Upper holder for a drone battery's 24 upright cells, up to Ø18.6, 1.1 kg in all. 300 a year. Datum: axis; z = 0 lies 0.6 above the cells, over their 28 x 7 straps.
- Cells in circuit order (radius @ degrees): 44 @ 344.9, 9.7, 34.5; 26.2 @ 23.7; 25.2 @ 340.7; 25.1 @ 296.6; 27.6 @ 254.9; 9.45 @ 236.1; 26.2 @ 203.7; 25.2 @ 160.7; 25.1 @ 116.6; 9.45 @ 56.1; 27.6 @ 74.9; 44 @ 59.3, 90.4, 115.2, 140.1, 164.9, 189.7, 214.5, 239.3, 270.4, 295.2, 320.1.
- Sense leads rise 2.6 beside the midpoints of straps 2-3, 4-5 … 22-23, square to the strap, on the axis side; a thermistor at 3 @ 146.1.
- Ø5 terminals: 43 @ 357.3, 307.7. Through wires: 34.3 @ 48, 228.
- Switch tail: 90°, z = 5.6.
- Circuit card: screws at x = ±28, underside z = 6.6.
- Shell bore Ø107. Lid at z = 9.4, over 2 mm foam; its five 6 mm bosses, radius 47 to 53, every 72° from 270°, must stop the pack, and the lock socket screwed under it, turning.

Twenty-four nests at odd angles, with wire holes between them, would make a costly mould for 300 a year. Sintered PA12 needs no tool, and it insulates.

A 1.6 mm floor lies over the straps, with a 9 mm window above each cell. Pegs reach 6 mm down between the cells and form nests of Ø18.7, which just take the largest cell. They are cut away 7.3 mm wide where the straps run, and left out where only slivers would remain.

The rim is Ø106.6, so it centres in the shell. It rises to z = 7.9, which squeezes the foam from 2 to 1.5 mm under the lid. At each boss stand two prongs, 6.4 mm apart and 5 mm past the lid's edge; they straddle the boss and key the pack.

Two pillars lift the card clear of the sense leads. Leads and thermistor have 2 mm holes, the terminals 5.6 mm, and the through wires 8 mm.

The model, in CadQuery:

```python
"""Upper cell holder. Its forks straddle the lid's bosses, so that neither the pack nor the socket under it can turn in the shell."""

import math
import cadquery as cq

Z_END_LOCK = 35
Z_MID_LOCK = 150
PILOT = {2.2: 1.8, 2.9: 2.4}  # for thread-forming screws in nylon
RING_H = 17
PLUG_BORE = 94
SEAL_W = 2.5
PLUG_SHOULDER = RING_H + 0.3
LID_COLLAR = 9.5
LID_BOSS = 6
FORK_PRONG = 3
FORK_REACH = 5
CUSHION_GAP = 1.5
LID_SCREWS = 5
CELL_L = 65
STRAP_W = 7
STRAP_T = 0.3
NEST_D = 18.7
NEST_WALL = 0.9
HOLDER_D, HOLDER_FLOOR, HOLDER_GRIP, HOLDER_LEG, WELD_WINDOW = 106.6, 1.6, 6, 11, 9
OUTER_CELLS = [(44, a + half) for half in (0, 180) for a in (59.3, 90.4, 115.2, 140.1, 164.9, 189.7, 214.5)]
INNER_CELLS = [(26.2, 23.7), (25.2, 340.7), (25.1, 296.6), (27.6, 254.9), (9.45, 236.1), (26.2, 203.7), (25.2, 160.7), (25.1, 116.6), (9.45, 56.1), (27.6, 74.9)]
FIRST_CELL = 11
POLE_D = 5
TAP_OFFSET, TAP_HOLE = 2.6, 2  # ways for the sense leads, over the edge of each strap
PASS_R, PASS_ANGLES, PASS_D = 34.3, (48, 228), 8  # ways for the through wires
Z_CELLS = Z_END_LOCK + HOLDER_LEG + HOLDER_FLOOR + 2 * STRAP_T
Z_CELL_TOP = Z_CELLS + CELL_L
Z_HOLDER = Z_CELL_TOP + 2 * STRAP_T
GUARD_HOLES = 56
GUARD_LIFT = 4
POWER_KEY_ANGLE = 90
Z_POWER_KEY = 119.4
TAIL_HOLE = 2


def polar(r, angle):
    return (r * math.cos(math.radians(angle)), r * math.sin(math.radians(angle)))


def ring_of(r, angles):
    return [polar(r, a) for a in angles]


def radial(angle, r, z):
    """A plane at radius r that looks outward."""
    return cq.Plane(origin=(*polar(r, angle), z), xDir=(0, 0, 1), normal=(*polar(1, angle), 0))


def discs(points, d, height, z=0):
    return cq.Workplane("XY", origin=(0, 0, z)).pushPoints(points).circle(d / 2).extrude(height)


LID_SCREW_ANGLES = [270 + 360 * k / LID_SCREWS for k in range(LID_SCREWS)]
CELLS = [polar(r, a) for r, a in OUTER_CELLS[FIRST_CELL:] + INNER_CELLS + OUTER_CELLS[:FIRST_CELL]]  # in the order of the circuit, from plus to minus
STRAPS = [((x0 + x1) / 2, (y0 + y1) / 2) for (x0, y0), (x1, y1) in zip(CELLS, CELLS[1:])]
PAIRS, SENSED = range(0, len(STRAPS), 2), range(1, len(STRAPS), 2)
POLE_STRAPS = (PAIRS[0], PAIRS[-1])
PACK_POLES = [STRAPS[k] for k in POLE_STRAPS]
THERMISTOR_AT = polar(3, INNER_CELLS[4][1] - 90)  # between the two middle cells


def beside_strap(k, by):
    """In the gap between the two cells of strap k, on the side of the axis."""
    middle = cq.Vector(*STRAPS[k])
    side = (middle - cq.Vector(*CELLS[k])).cross(cq.Vector(0, 0, 1)).normalized()
    return (middle - side * math.copysign(by, side.dot(middle))).toTuple()[:2]


LID_BOSS_R = (PLUG_BORE + LID_BOSS) / 2 + 0.1


def cell_nests():
    """The pegs between the cells. They end where they would be too thin to sinter, and leave room for the straps and the sense leads."""
    nests = (
        cq.Sketch()
        .circle(HOLDER_D / 2 - 0.2)
        .push(CELLS)
        .circle(NEST_D / 2, mode="s")
        .push(ring_of(PASS_R, PASS_ANGLES))
        .circle(PASS_D / 2 + 0.2, mode="s")
    )
    for k, a in enumerate(CELLS):
        for n, b in enumerate(CELLS[:k]):
            if k - n == 1 or math.dist(a, b) < NEST_D + NEST_WALL:
                middle = ((a[0] + b[0]) / 2, (a[1] + b[1]) / 2, 0)
                angle = math.degrees(math.atan2(a[1] - b[1], a[0] - b[0]))
                nests = nests.push([cq.Location(middle, (0, 0, 1), angle)]).rect(math.dist(a, b), STRAP_W + 0.3, mode="s")
    rim = [cq.Location((*polar(HOLDER_D / 2, a), 0), (0, 0, 1), a) for _, a in OUTER_CELLS]
    nests = nests.push(rim).rect(6, 8.6, mode="s").reset()
    pegs = cq.Workplane("XY").placeSketch(nests).extrude(-HOLDER_GRIP)
    return pegs.solids().filter(lambda peg: peg.Volume() > 20 * HOLDER_GRIP)


def holder_floor():
    return (
        cq.Workplane("XY")
        .circle(HOLDER_D / 2)
        .extrude(HOLDER_FLOOR)
        .cut(discs(CELLS, WELD_WINDOW, HOLDER_FLOOR))
        .cut(discs(ring_of(PASS_R, PASS_ANGLES), PASS_D, HOLDER_FLOOR))
    )


Z_CUSHION = Z_MID_LOCK - PLUG_SHOULDER - LID_COLLAR - CUSHION_GAP

skirt, fork, inner = Z_CUSHION - Z_HOLDER, LID_BOSS + 0.4, LID_BOSS_R - LID_BOSS / 2
screws = [(s * GUARD_HOLES / 2, 0) for s in (1, -1)]

wall = (
    cq.Workplane("XY", origin=(0, 0, HOLDER_FLOOR))
    .circle(HOLDER_D / 2)
    .circle(HOLDER_D / 2 - SEAL_W)
    .extrude(skirt - HOLDER_FLOOR)
)
lid_fork = (
    cq.Workplane("XY", origin=(inner, 0, HOLDER_FLOOR))
    .box(HOLDER_D / 2 - 1.5 - inner, fork + 2 * FORK_PRONG, skirt - HOLDER_FLOOR, centered=(False, True, False))
    .pushPoints([(0, side * (fork + FORK_PRONG) / 2) for side in (1, -1)])
    .box(FORK_PRONG - 0.5, FORK_PRONG, skirt - HOLDER_FLOOR + CUSHION_GAP + FORK_REACH, centered=(False, True, False))
)

holder = holder_floor().union(cell_nests()).union(wall)
for a in LID_SCREW_ANGLES:
    holder = holder.union(lid_fork.rotate((0, 0, 0), (0, 0, 1), a))

holder = (
    holder.union(discs(screws, 6, HOLDER_FLOOR + GUARD_LIFT + 1))
    .cut(discs(screws, PILOT[2.2], -5.4, z=HOLDER_FLOOR + GUARD_LIFT + 1))
    .cut(discs(PACK_POLES, POLE_D + 0.6, HOLDER_FLOOR))
    .cut(discs([THERMISTOR_AT, *[beside_strap(k, TAP_OFFSET) for k in SENSED]], TAP_HOLE, HOLDER_FLOOR))
    .cut(
        cq.Workplane(radial(POWER_KEY_ANGLE, HOLDER_D / 2, Z_POWER_KEY - Z_HOLDER))
        .circle((TAIL_HOLE + 0.6) / 2)
        .extrude(-4)
    )
)

result = holder
```
